Each drive wheel of the robot rides on a swing arm between two of these plates, which hang from the steel chassis 44 mm apart. With two wheels that is 1,200 a year.

Datum: the floor below the drive axle; distances run forward.
- Chassis underside: 162.9 mm up. An opening for the motor ends 48 mm forward.
- Arm's pivot: a 12 mm pin, 175 mm forward and 58 mm up.
- Stop: a 12 mm pin with a rubber buffer, 80 mm forward and 80 mm up.
- A castor sweeps everything from 203 mm forward.

When the robot's whole weight lands on one wheel, the stop pin puts 860 N on each plate. Turning on the spot adds 130 N sideways at the pivot. Each pin must run freely through both plates of a pair. Keep 35 mm clear of the floor, which is mopped daily.

The plate is laser-cut from 6.35 mm S235 and welded to the chassis by a foot 113 mm long, from 62 to 175 mm forward. That clears the motor's opening by 14 mm. The front edge, at 191 mm, clears the castor by 12 mm.

Sideways load decides the thickness more than the stop does. 130 N at the pivot, 105 mm below the foot, makes 13,650 N mm on a 113 × 6.35 mm section: 18 N/mm². The stop's 860 N presses the pin's hole with only 11 N/mm².

Welding pulls plates out of line, and two separately cut holes would pinch the pin. So both holes are drilled and reamed to 12 mm through the pair once it is welded on and painted. Cut at that finished size, they would leave the reamer no metal to true them up, so the laser cuts both at 11 mm, which leaves 0.5 mm all round. At least 10 mm of metal surrounds each finished hole. The lowest edge is 42 mm above the floor, and its corners are rounded.

The model, in CadQuery:

```python
"""Hanger. The origin is on the floor below the drive axle, at the middle of the plate's thickness; forward is -x and up is +z."""

import cadquery as cq

CASTOR_H = 155
PAD_T = 7.94
PLATE_T = 6.35
UNDER_Z = CASTOR_H + PAD_T
PIVOT_X = -175
PIVOT_Z = 58
STOP_X = -80
STOP_Z = 80
HANGER_OUTLINE = [(-191, 42, 14), (-155, 42, 30), (-62, 64, 14), (-62, UNDER_Z, 0), (-175, UNDER_Z, 0), (-191, 75, 30)]
PIN_D = 12
CUT_D = PIN_D - 1  # drilled and reamed to PIN_D through the pair, once welded and painted


hanger = (
    cq.Workplane("XZ")
    .polyline([(x, z) for x, z, radius in HANGER_OUTLINE])
    .close()
    .pushPoints([(PIVOT_X, PIVOT_Z), (STOP_X, STOP_Z)])
    .circle(CUT_D / 2)
    .extrude(PLATE_T / 2, both=True)
)
for x, z, radius in HANGER_OUTLINE:
    if radius:
        hanger = hanger.edges(cq.selectors.NearestToPointSelector((x, 0, z))).fillet(radius)

result = hanger
```
